This wall forms the sides and rear of a toy octopus's hollow body. Children push the body together from boards and spring clips. Datum: body centre, x to the rear, z = 0 at the wall's lower edge; positions are on the wall's middle plane.

- Every clip is 5 mm wide, takes an edge 1.5 to 1.6 mm thick and takes it in about 19 mm deep.
- Two clips take the vertical front edges at x = −17.5, y = ±76.5, z = 35, with slots along x.
- Two clips come down at x = 0, y = ±76.5; their slots end at z = 70.
- Four arm clips push up onto the lower edge at (25.1, ±57.7) and (40.8, ±18.8), facing outward 22° either side of +x.
- A flat roof, underside at z = 73.25, must rest on the wall at its rearmost point and presses there with up to 1.8 N.
- A waved arm puts 66 N mm into its clip.
- Mass 10 g at most; colour on the outside; dry rooms.
- 3,000 a year.

The clips set the thickness, and the mass limit rules out solid card, which would weigh about 17 g. E-flute corrugated board, 1.5 mm thick, gives 7.5 g.

The clip positions lie on four straight lines, so one blank with three folds does the job: two 35 mm side panels and two rear panels of 82.5 mm. Folds need no connectors at the shoulders and the tail. A steel-rule die cuts and creases the blank in one stroke. The flutes run along it, square to the creases, and each fold has a 1.5 mm inside radius. Paint goes on the outer face only.

The top edge has two heights. The sides stop at 70 mm, where the clips' slots end. The edge stays level for 10 mm past each shoulder, then rises to 73.25 mm, which it reaches 10 mm before the tail. There it carries the roof. The free front corners are rounded by 0.5 mm, the least that the die's rule can bend to.

The part in CadQuery (millimetres):

```python
"""Back wall. Two narrow side panels, low enough for the roof's clips, and two rear panels, creased at the shoulders and the tail."""

from math import cos, radians, tan
import cadquery as cq

BOARD = 1.5
BLANK_CORNER = 0.5  # the least radius of a steel rule
FOLD_RADIUS = BOARD  # inside a creased fold
SQUARE_SEAT = 4
ROOF_WIDTH = 145
WALL_HEIGHT = 70
FACE_HEIGHT = WALL_HEIGHT + SQUARE_SEAT - BOARD / 2  # at the tail, where the roof rests
LEVEL_RUN = 10  # a rear panel's top edge is level this far from each fold, and rises to the roof between
SIDE_WIDTH = 35
REAR_HEADING = 22  # each rear panel faces this far off +x, as its arm clips do
HALF_BODY = ROOF_WIDTH / 2 + SQUARE_SEAT
TAIL_X = SIDE_WIDTH / 2 + HALF_BODY * tan(radians(REAR_HEADING))
REAR_PANEL = HALF_BODY / cos(radians(REAR_HEADING))


def wall_block(offset, radius):
    """A solid block bounded by the board's middle plane moved outward by the offset, rounded at each fold."""
    shoulder_x = SIDE_WIDTH / 2 + offset * tan(radians((90 - REAR_HEADING) / 2))
    tail_x = TAIL_X + offset / cos(radians(REAR_HEADING))
    y = HALF_BODY + offset
    plan = [(-SIDE_WIDTH / 2, y), (shoulder_x, y), (tail_x, 0),
            (shoulder_x, -y), (-SIDE_WIDTH / 2, -y)]
    return (
        cq.Workplane("XY")
        .polyline(plan).close()
        .extrude(FACE_HEIGHT)
        .edges("|Z").edges("not <X")
        .fillet(radius)
    )


wall = wall_block(BOARD / 2, FOLD_RADIUS + BOARD).cut(wall_block(-BOARD / 2, FOLD_RADIUS))

# the waste above one side panel and its rear panel
waste = (
    cq.Workplane("XZ")
    .polyline([(-SIDE_WIDTH, WALL_HEIGHT), (LEVEL_RUN, WALL_HEIGHT), (REAR_PANEL - LEVEL_RUN, FACE_HEIGHT),
               (-SIDE_WIDTH, FACE_HEIGHT)])
    .close()
    .extrude(SIDE_WIDTH, both=True)
    .rotate((0, 0, 0), (0, 0, 1), REAR_HEADING - 90)
    .translate((SIDE_WIDTH / 2, HALF_BODY, 0))
)
wall = wall.cut(waste).cut(waste.mirror("XZ"))

# the short edges that run through the board at the free ends
wall = wall.faces("<X").edges("|Y").fillet(BLANK_CORNER)

result = wall
```
